- Job: carries one corner of a robot's riser above its floor plate, inside a low sheet-metal plinth.
- Datum: top of the floor plate, on the axis of an M16 bolt that runs down through the post into that plate.
- The riser's foot plate lies 90 mm above the datum.
- A 2 mm cover sheet with a 50.5 mm hole rests on the post just below the foot plate. It must not be clamped.
- At two of the four corners, 8 mm dowels, 20 mm long, locate the post to both plates. Each stands half in the post, 17 mm from the bolt's axis and on the same side at both ends.
- Load: 80 kN of bolt clamping, plus about 3 kN from the robot tipping.
- Indoors, on floors that are mopped.
- 1,600 a year, all alike.

The post is a short column in compression whose length sets the riser's height, so I turn it from S235 bar and face both ends. Zinc plating protects it from mop water.

The body is 60 mm across with an 18 mm hole for the bolt. At 87.5 mm it steps down to a 50 mm spigot, 2.5 mm high. The cover's sheet lies on that shoulder, and as it is only 2 mm thick, 0.5 mm stays free above it. The bolt then clamps steel on steel, and paint or a bent sheet can't loosen the joint.

The spigot's end is the smallest face: about 1,580 mm² after the bolt hole, dowel hole and chamfer. 80 kN presses on it with 51 MPa, far below yield.

An 8 mm hole is reamed 10 mm deep in each end, in a jig that keeps the two in line. At 17 mm from the axis it leaves 4 mm of wall both to the bolt hole and to the spigot's edge. All posts get the holes, so there is one part to stock.

The part in CadQuery (millimetres):

```python
"""Plinth post."""

import math
import cadquery as cq

LEAD = 0.5  # lead-in chamfer
CLEARANCE = {3: 3.4, 4: 4.5, 5: 5.5, 6: 6.6, 8: 9, 10: 11, 12: 13.5, 16: 18}
SHEAR_PIN = (8, 20)
JIG_POINT = 118

PLATE = 20
PLINTH_Z = 110
PLINTH_SHEET = 2
POST_D, POST_LENGTH, POST_SPIGOT = 60, PLINTH_Z - PLATE, (50, PLINTH_SHEET + 0.5)  # the spigots pass through the plinth cover, so the bolts clamp only steel
POST_PIN = 17  # a dowel hole in each end of a post, in line; two posts are pinned to floor plate and riser, so that the robot comes back to its taught points

POST_SHOULDER = POST_LENGTH - POST_SPIGOT[1]

post = (
    cq.Workplane("XY")
    .circle(POST_D / 2)
    .extrude(POST_SHOULDER)
    .faces(">Z")
    .workplane()
    .circle(POST_SPIGOT[0] / 2)
    .extrude(POST_SPIGOT[1])
    .edges("<Z or >Z")
    .chamfer(LEAD)
    .faces(">Z")
    .workplane()
    .hole(CLEARANCE[16])
)

# Reamed holes as a jig makes them: to the drill's full depth.
r, depth = SHEAR_PIN[0] / 2, SHEAR_PIN[1] / 2
tip = (r - 0.1) / math.tan(math.radians(JIG_POINT / 2))
pin_hole = (
    cq.Workplane("XZ", origin=(POST_PIN, 0, 0))
    .polyline([(0, 0), (r, 0), (r, depth), (0, depth + tip)])
    .close()
    .revolve(360, (0, 0), (0, 1))
)

result = post.cut(pin_hole).cut(pin_hole.mirror("XY", (0, 0, POST_LENGTH / 2)))
```
